When a small race car is caught at the finish, a loose table tennis ball (40 mm, 2.7 g) must not roll off forward. The ball sits in a round seat with its centre 15.6 mm above the deck, and two of these pegs stand ahead of it, 52 degrees to either side, with their axes 21.7 mm from the ball's vertical axis. Each stands in a blind socket 3.8 mm deep, bored to suit. The stop presses the ball on the pegs with about 0.05 N; 6,000 pegs a year.

Strength hardly matters at 0.05 N, so the peg is sized by its place. The ball's side is 20 mm from its axis and the peg's axis 21.7 mm, so a 3 mm peg leaves 0.2 mm of play. The ball then drops freely into its seat.

The peg has to touch the ball at its widest height, 15.6 mm above the deck. There the push is level and cannot lift the ball over the top. At 20 mm the peg reaches 4.4 mm past that point. With the 3.8 mm in its socket it is 23.8 mm long.

Bamboo skewer comes in this diameter and only needs sawing to length.

CAD program (FreeCAD, mm):

```python
"""Ball peg."""

import FreeCAD as App
import Part
from FreeCAD import Vector

SOCKET_DEPTH = 3.8
PEG_D = 3
PEG_H = 20

peg = Part.makeCylinder(PEG_D / 2, SOCKET_DEPTH + PEG_H, Vector(0, 0, -SOCKET_DEPTH))

result = peg
Part.show(result)
```
